Design the soft fingertip of a robot hand.
- It is bonded to a metal paddle that stands 2.4 mm out of a flat seat. Measured from the last joint, the paddle is 12.6 mm wide up to 17.5 mm, then 9.6 mm wide up to 28.2 mm.
- Round the paddle the pad meets a hard back shell in the seat's plane. The shell is 15 mm wide at 12.7 mm from the joint, 13.6 at 23, 10.4 at 29.7, and ends in a rounded tip at 33.3. At 12.7 mm it steps up to 7.7 mm above the seat, its front corners rounded to 2 mm; the pad butts against this step and runs on flush from it.
- Force: 15 N, centred 27 mm from the joint.
- The closed thumb comes close to the palm, so stay within 8.5 mm above the seat.
- Grease from nearby joints may reach it.
- 600 a year.

The pad has to grip, give a little and survive grease, which points to NBR. It is pressed in a two-plate mould: the flat back lies on the parting plane, and nothing above it is wider, so it comes out without slides.

The outline follows the shell's edge, so that no step catches on a part. Height falls from 7.7 mm at the joint end to 6.4 where the force acts, and to 1 at the very tip. The rounded end can then pick up small objects.

A pocket in the back takes the paddle, with 0.05 mm of room round it and above it. The paddle backs the rubber where it is pressed: about 4 mm of rubber lies between metal and object at 27 mm. The pocket's stepped shape also places the pad while the bond cures and takes side loads off the glue.

The part in FreeCAD (millimetres):

```python
"""Tip pad."""

import math

import FreeCAD as App
import Part
from FreeCAD import Vector

PLAY = 0.05
PADDLE_T = 2.4
PADDLE_END = 28.2
PADDLE_STEPS = ((11, 17.5, 6.3), (17.5, PADDLE_END, 4.8))  # from, to, half width
EDGE_R = 2
TIP_SEAT_FROM = 12.7
TIP_ROWS = [(12.7, 7.5, 7.7), (18, 7.3, 7.7), (23, 6.8, 7.3), (27, 6.1, 6.4), (29.7, 5.2, 5.3), (31.7, 3.8, 3.8), (32.8, 2.2, 2.2), (33.2, 0.8, 1)]  # along, half width, pad height


def slab(x, y, z):
    """A box between two values on each axis."""
    return Part.makeBox(abs(x[1] - x[0]), abs(y[1] - y[0]), abs(z[1] - z[0]), Vector(min(x), min(y), min(z)))


def rounded_rectangle(along, half, high, r):
    """A wire across Y, centred on the Y axis."""
    k = r * (1 - math.sqrt(0.5))  # from the sharp corner to the middle of its arc, on each axis
    points = [Vector(x, along, z) for x, z in (
        (-half + r, -high), (half - r, -high), (half - k, -high + k),
        (half, -high + r), (half, high - r), (half - k, high - k),
        (half - r, high), (-half + r, high), (-half + k, high - k),
        (-half, high - r), (-half, -high + r), (-half + k, -high + k),
    )]
    edges = []
    for i in range(0, 12, 3):
        start, end, middle = points[i:i + 3]
        edges.append(Part.LineSegment(start, end).toShape())
        edges.append(Part.Arc(end, middle, points[(i + 3) % 12]).toShape())
    return Part.Wire(edges)


def tip_cushion():
    """Lies on z = 0, with Y toward the fingertip."""
    rows = []
    for along, half, high in TIP_ROWS:
        rows.append(rounded_rectangle(along, half, high, min(half / 2, EDGE_R + (along - TIP_SEAT_FROM) / 9)))
    pad = Part.makeLoft(rows, True, False, False, 8)
    return pad.common(slab((-10, 10), (10, 40), (0, 10)))


def tip_pad_pocket():
    """Room for the metal paddle."""
    steps = []
    for start, end, half in PADDLE_STEPS:
        steps.append(slab((-half - PLAY, half + PLAY), (start - 1, end + PLAY), (-1, PADDLE_T + PLAY)))
    return steps[0].fuse(steps[1]).removeSplitter()


result = tip_cushion().cut(tip_pad_pocket())
Part.show(result)
```
